- Front panel of the mains power unit in a 19-inch rack, 482.6 wide. u runs from its middle, v from its lower edge.
- The panels below and above end at v = -0.5 and 195.
- Rack strips, inner edges at u = ±223, have M6 threads at u = ±232.5, v = 26 and 168.5.
- The unit's case, sides at u = ±205, is held by its front lip at u = -170, 0, 170, v = 18, and by two side brackets at u = ±215, v = 149.
- Two handles, M4 at 96 centres, middle at v = 101.
- Breaker: its nose, 53.4 x 45, comes through at (-86, 100). Its M4 pillars stand 40 to either side.
- Three lamps with 22 mm necks: u = 78, v = 62, 102, 142.
- Earth wire with an M5 ring at (140, 62); 400 V inside.
- The 12 kg unit slides on a shelf; drawing it out takes about 35 N.
- 40 a year.

This panel is the unit's front wall, its drawer front and the mount for its breaker. I cut it from 3 mm 5052 aluminium, 194.5 high, which leaves 0.5 to each neighbour. It weighs 0.7 kg; steel would weigh 2.1 on a unit that is lifted out by hand.

The handles' screws sit at u = ±215, between the case at 205 and the rack strips at 223, so their 8 mm heads clear both. The upper ones also hold the side brackets. Half the pull then goes straight into the case, and no extra holes are needed.

The breaker's window is 55 x 46. That leaves 0.8 at the sides and 0.5 above and below, too little for a finger to reach live parts.

The lip and the earth wire get pressed studs, in 3 and 5 holes, so no screws show there. The panel is powder coated and its joints can't be trusted to conduct, hence the earth stud of its own.

CAD program (CadQuery, mm):

```python
"""Power fascia."""

import cadquery as cq

BOTH = (-1, 1)
SLOT_Z = 195
RACK_W = 482.6
RACK_HOLES = 465
FASCIA_T = 3
LOW, HIGH = 204, 194.5  # lower edge, height
SCREW_INSET = 26
RACK_ROWS = (SCREW_INSET, HIGH - SCREW_INSET)
SHELF_BOLT = 14
CASE_SCREW_Z = 13
LIP_STUDS = (-170, 0, 170)
HANDLE_U = 215
HANDLE_PITCH = 96
HANDLE_V = 101
BREAKER_AT, BREAKER_SCREW, LAMP_U, LAMP_VS = (-86, 100), 40, 78, (62, 102, 142)
FASCIA_EARTH = (140, 62)

stud_v = SLOT_Z + SHELF_BOLT + CASE_SCREW_Z - LOW

result = (
    cq.Workplane("XY", origin=(0, 0, -FASCIA_T))
    .box(RACK_W, HIGH, FASCIA_T, centered=(True, False, False))
    .edges("|Z")
    .fillet(1.5)
    .faces(">Z")
    .workplane(origin=(0, 0, 0))
    .pushPoints([(LAMP_U, v) for v in LAMP_VS])
    .hole(22.3)
    .pushPoints([(BREAKER_AT[0] + s * BREAKER_SCREW, BREAKER_AT[1]) for s in BOTH])
    .hole(4.5)
    .pushPoints([(s * RACK_HOLES / 2, v) for s in BOTH for v in RACK_ROWS])
    .hole(7)
    .pushPoints([(u, stud_v) for u in LIP_STUDS])
    .hole(3)
    .pushPoints([FASCIA_EARTH])
    .hole(5)
    .pushPoints([(a * HANDLE_U, HANDLE_V + b * HANDLE_PITCH / 2) for a in BOTH for b in BOTH])
    .hole(4.5)
    .pushPoints([BREAKER_AT])
    .rect(55, 46)
    .cutThruAll()
)
```
